Balls of 40 mm pass through this joint on their way to a throwing head. The head must roll on it 90 degrees each way, clicking every 45, while the joint itself tilts 30 degrees down and 25 up.

Datum: where the tilt axis crosses the ball line; distances run forward.
- Head: its 48 mm ball barrel ends at 22.8. Its rear wall, with a 48.3 mm hole, lies from 18 to 20.2. A sprung 5 mm ball looks inward from 28.7 mm radius, at 23.8. A stop lug, about 3 mm wide, reaches back to 25.6 at 23 to 29 mm radius. Looking forward with the head upright, the ball is on the right and the lug on the left.
- Tilt fork: cheeks 28 mm to each side, with 1 mm rubber washers inside them. M4 bolts go outward; their heads are 7 mm across flats and 2.8 thick. The fork's end stops suit a body 48 mm across.

The head weighs 0.5 kg, centred at 55. A 0.5 mm wire spring in the passage holds back the next ball. 12,000 a year.

The piece is a short tube that has to be bearing, click plate and hinge at once, so moulding in ABS pays. The head loads it with only 0.5 x 9.81 x 0.055 = 0.27 N m.

The body is 48 mm outside, as the fork's stops require, with a bore of 43 mm that widens to 46 mm at the rear. In front a flange of 56.6 mm sits between the head's rear wall and its barrel, so the head can turn but not pull off. The barrel's end runs in a socket in the flange. This socket narrows from 48.2 to only 48.1 mm, which leaves the barrel's end, at 47.94 mm, about 0.15 mm of play. Narrowed to 47.9 mm it would be 0.04 mm too small, and the head would rub there instead of turning freely. Five V-notches, 45 degrees apart, take the sprung ball to a depth of 1 mm. The flange's front is cut away over the lug's path, and the ends of the cut stop the roll at 90 degrees.

Flat ears face the rubber washers. A 7.4 mm slot from the rear holds the bolt heads against turning and leaves them 1.8 mm clear of a centred ball. Above and below the ears the rear edge is cut back, so the passage stays open at full tilt. A narrow groove locates the wire spring.

The model, in CadQuery:

```python
"""Discharge tube. Tilts in the fork. The head rolls on its flange, here called the bell, which has the notches of the detent and the stops.
The origin lies on the ball line, 55 mm in front of the tilt axis; y runs back and z up."""

import math
import cadquery as cq

DRAFT = 0.6
TILT_Y = 110
ROLL_RANGE = 90
WHEEL_Y = 55
BARREL_R = 24.4
BARREL_END = 32.2
TUBE_R, BORE_R, BELL_R, BELL_Y, TUBE_PAD, BOLT_SEAT = 24, 21.9, 28.3, (27.5, 34.4), 27.15, 24.6
DETENT_Y, DETENT_D, DETENT_DEPTH, DETENT_VEE = 31.2, 5, 1, 110
DETENT_X = BELL_R - DETENT_DEPTH + DETENT_D / 2


def polar(centre, radius, angle):
    return centre[0] + radius * math.cos(math.radians(angle)), centre[1] + radius * math.sin(math.radians(angle))


def lean(length, draft=DRAFT):
    return abs(length) * math.tan(math.radians(draft))


TILT_AT = TILT_Y - WHEEL_Y
TUBE_REAR = TILT_AT + 8
STOP_RIB = 3
BELL_EDGE = BELL_Y[1] - 0.4

front, back = BELL_Y
stop = ROLL_RANGE + math.degrees(math.asin(STOP_RIB / 2 / (BELL_R - 4)))

# the socket in the bell tapers with the barrel's end and leaves it about 0.15 of play
tube = (
    cq.Workplane("XY")
    .polyline([
        (BARREL_R - 0.3, front), (BELL_R - 0.4, front), (BELL_R - 0.07, front + 0.4), (BELL_R, BELL_EDGE), (TUBE_R, back), (TUBE_R, TUBE_REAR),
        (BORE_R + 1.1, TUBE_REAR), (BORE_R + 0.6, TILT_AT), (BORE_R, TILT_AT - 3), (BORE_R - 0.3, BARREL_END + 0.1), (BARREL_R - 0.35, BARREL_END + 0.1),
    ])
    .close()
    .revolve(360, (0, 0, 0), (0, 1, 0))
)

# ears on the tilt axis
ear = (
    cq.Workplane("YZ", origin=(22.2, TILT_AT + 0.5, 0))
    .placeSketch(cq.Sketch().rect(15, 14).vertices("<X").fillet(6.5))
    .extrude(TUBE_PAD - 22.2, taper=DRAFT)
)
tube = tube.union(ear).union(ear.mirror("YZ"))

# holds the heads of the two pivot bolts
bolt_channel = (
    cq.Workplane("XZ", origin=(0, TUBE_REAR + 1, 0))
    .rect(2 * (BOLT_SEAT + 0.12), 7.4)
    .extrude(TUBE_REAR + 1 - (TILT_AT - 4.2), taper=0.5)
)
tube = tube.cut(bolt_channel)

# cut back above and below the ears, so that the bend stays open at full tilt
relief = (
    cq.Workplane("YZ", origin=(-30, 0, 0))
    .polyline([(TUBE_REAR + 1, 7), (TUBE_REAR + 1, 30), (TILT_AT, 30), (TILT_AT, 16), (TUBE_REAR, 7.5)])
    .close()
    .extrude(60)
    .edges(cq.selectors.NearestToPointSelector((0, TILT_AT, 16)))
    .fillet(4)
)
tube = tube.cut(relief).cut(relief.mirror("XY"))

pivot = cq.Workplane("YZ", origin=(-30, TILT_AT, 0)).circle(4.1 / 2).extrude(60)
tube = tube.cut(pivot)

# notches of the detent, true to size at DETENT_Y
half_vee = DETENT_VEE / 2
growth = lean(DETENT_Y - front + 1)
root = (DETENT_X - (DETENT_D / 2 + growth) / math.sin(math.radians(half_vee)), 0)
vee = (
    cq.Sketch()
    .polygon([root, polar(root, 5, -half_vee), polar(root, 5, half_vee), root])
    .vertices("<X")
    .fillet(0.5 + growth)
)
notch = cq.Workplane("ZX", origin=(0, front - 1, 0)).placeSketch(vee).extrude(back - front + 2, taper=DRAFT)
for angle in range(180 - ROLL_RANGE, 181 + ROLL_RANGE, 45):
    tube = tube.cut(notch.rotate((0, 0, 0), (0, 1, 0), 90 - angle))

# room for the stop rib
stops = (
    cq.Workplane("XZ", origin=(0, front + 2.2, 0))
    .polyline([(0, 0), polar((0, 0), 40, -stop), (40, -40), (40, 40), polar((0, 0), 40, stop)])
    .close()
    .extrude(3.2)
)
tube = tube.cut(stops)

groove = cq.Workplane("XZ", origin=(0, TILT_AT, BORE_R - 0.7)).rect(0.9, 2.6).extrude(11)
tube = tube.cut(groove)

result = tube
```
